A battery box of thin sheet is clamped onto a robot's hull by an M6 rod through its middle, with 1.1 kN, and something must carry that force past the cells so that the cover doesn't bend. It has to stand on the hull's lid, round an 8.75 mm hole, pass through the box's floor, where it is bonded in with 0.1 mm of play all round, and end under the cover, 71 mm above the lid. The nearest cells are 7 mm from the rod's axis, and 60 pieces are needed a year.

The force is pure compression along the rod, so a plain tube round it does the job. Drawn 6061 tube, 10 mm outside with a 1.5 mm wall, is sawn to 71 mm and needs no other machining.

The outside is settled from two sides. It must overlap the 8.75 mm hole, and 10 mm does so by 0.6 mm all round: a ring of 18 mm², pressed with 1,100 / 18 = 61 MPa. It must also clear the cells, and leaves them 2 mm. The 7 mm bore lets the M6 rod through with 0.5 mm to spare on each side. The tube's own section is 40 mm², so it carries only 28 MPa. Its length sets how far the cover can be drawn down, so that is the dimension to hold when sawing.

CAD program (build123d, mm):

```python
"""Lock sleeve. Stands between the lid and the battery's cover, so that the lock clamps through metal. z is up from the ground, and the lid's top lies at z = 287."""

from build123d import *

REAR_DECK = 287
BATTERY_TOP = 360
BATTERY_SKIN = 2
LOCK_SLEEVE = (10, 1.5)


def disc(d, at=(0, 0)):
    return Face(Wire.make_circle(d / 2, Plane(origin=(*at[:2], 0))))


def pad(faces, z0, z1, on=Plane.XY, mode=Mode.ADD):
    with BuildSketch(on.offset(min(z0, z1))) as sketch:
        add(faces)
    extrude(sketch.sketch, amount=abs(z1 - z0), dir=on.z_dir, mode=mode)


def pocket(faces, z0, z1, on=Plane.XY):
    pad(faces, z0, z1, on, Mode.SUBTRACT)


d, wall = LOCK_SLEEVE
with BuildPart() as sleeve:
    pad(disc(d), REAR_DECK, BATTERY_TOP - BATTERY_SKIN)
    pocket(disc(d - 2 * wall), REAR_DECK, BATTERY_TOP)

result = sleeve.part
```
